Hold an encoder's body still while its hub turns with the motor shaft. The body rides on the hub's bearings, so it wobbles with the shaft by up to 0.025 mm sideways and moves 0.1 mm along the axis as the motor warms. The part must give way to both, yet not let the body turn: one step of the encoder is 48 µrad.

Positions are from the shaft's axis. The motor's shield has two 6.5 mm pads with M3 threads at ±27.5 mm on the x line. The body has two M2.5 threads at ±14 mm on the y line, in a flat face 34 mm across. Pads and face look at each other, and the part is clamped to both. The cover leaves a round space 64 mm across. Keep clear of an 18.5 mm hole in the middle. It runs at about 100 °C, in 20,000 motors a year.

Stiff in turning and soft in every other direction is what a flat cross flexure gives. It is blanked in one stroke from hard 301 strip, 0.3 mm thick, and the thin strip also yields along the axis.

A stiff frame, 50 mm square outside and 35 mm inside, lies between the two pairs of fixings. Slits 30 mm long and 1 mm wide leave arms 1 mm wide along its edges. The arms at the shield's feet bend along x, those at the body's tabs along y. Turning the body would load the arms lengthwise, where they are stiff.

I estimate 115 N/mm across the axis, so 0.025 mm costs 2.9 N. In turning I estimate 340 N m/rad: one step would take 340 × 48e-6 = 0.016 N m of drag. Both are to be tested.

The frame's corners have 10 mm radii and stay inside the 64 mm space. The tabs end 10.75 mm from the axis, clear of the hole.

The model, in build123d:

```python
"""Tether. A flat cross flexure. Thin arms carry a stiff frame between the feet and the tabs: one pair yields along x, the other along y.

It is 115 N/mm stiff across the axis, and 340 N m/rad in turning."""

import math
from build123d import *

CLEARANCE = {2: 2.4, 2.5: 2.9, 3: 3.4, 4: 4.5, 5: 5.5}
TETHER_T = 0.3
TETHER_FOOT_R = 27.5
TETHER_TAB_R = 14
TETHER_W, TETHER_WINDOW, TETHER_ARM_W, TETHER_ARM_L, TETHER_SLIT, TETHER_PAD = 50, 35, 1, 30, 1, 6.5


def polar(radius, degrees):
    return radius * math.cos(math.radians(degrees)), radius * math.sin(math.radians(degrees))


def circle_of(radius, count, first=0):
    return [polar(radius, first + 360 * k / count) for k in range(count)]


TETHER_FEET = circle_of(TETHER_FOOT_R, 2)
TETHER_TABS = circle_of(TETHER_TAB_R, 2, 90)

foot_slit, tab_slit = (TETHER_W - TETHER_SLIT) / 2 - TETHER_ARM_W, (TETHER_WINDOW + TETHER_SLIT) / 2 + TETHER_ARM_W
with BuildPart() as tether:
    with BuildSketch() as plate:
        RectangleRounded(TETHER_W, TETHER_W, (TETHER_W - TETHER_ARM_L) / 2)
        SlotCenterToCenter(2 * TETHER_FOOT_R, TETHER_PAD)
        RectangleRounded(TETHER_WINDOW, TETHER_WINDOW, 2, mode=Mode.SUBTRACT)
        with PolarLocations(TETHER_TAB_R + 2, 2, 90):
            SlotCenterToCenter(4, TETHER_PAD)
        fillet([v for v in plate.vertices() if abs(min(abs(v.X), abs(v.Y)) - TETHER_PAD / 2) < 0.01 and round(2 * max(abs(v.X), abs(v.Y)), 2) in (TETHER_W, TETHER_WINDOW)], 0.4)
        for radius, first in ((foot_slit, 0), (tab_slit, 90)):
            with PolarLocations(radius, 2, first):
                SlotOverall(TETHER_ARM_L, TETHER_SLIT, rotation=90, mode=Mode.SUBTRACT)
        with Locations(TETHER_FEET):
            Circle(CLEARANCE[3] / 2, mode=Mode.SUBTRACT)
        with Locations(TETHER_TABS):
            Circle(CLEARANCE[2.5] / 2, mode=Mode.SUBTRACT)
    extrude(amount=TETHER_T)

result = tether.part
```
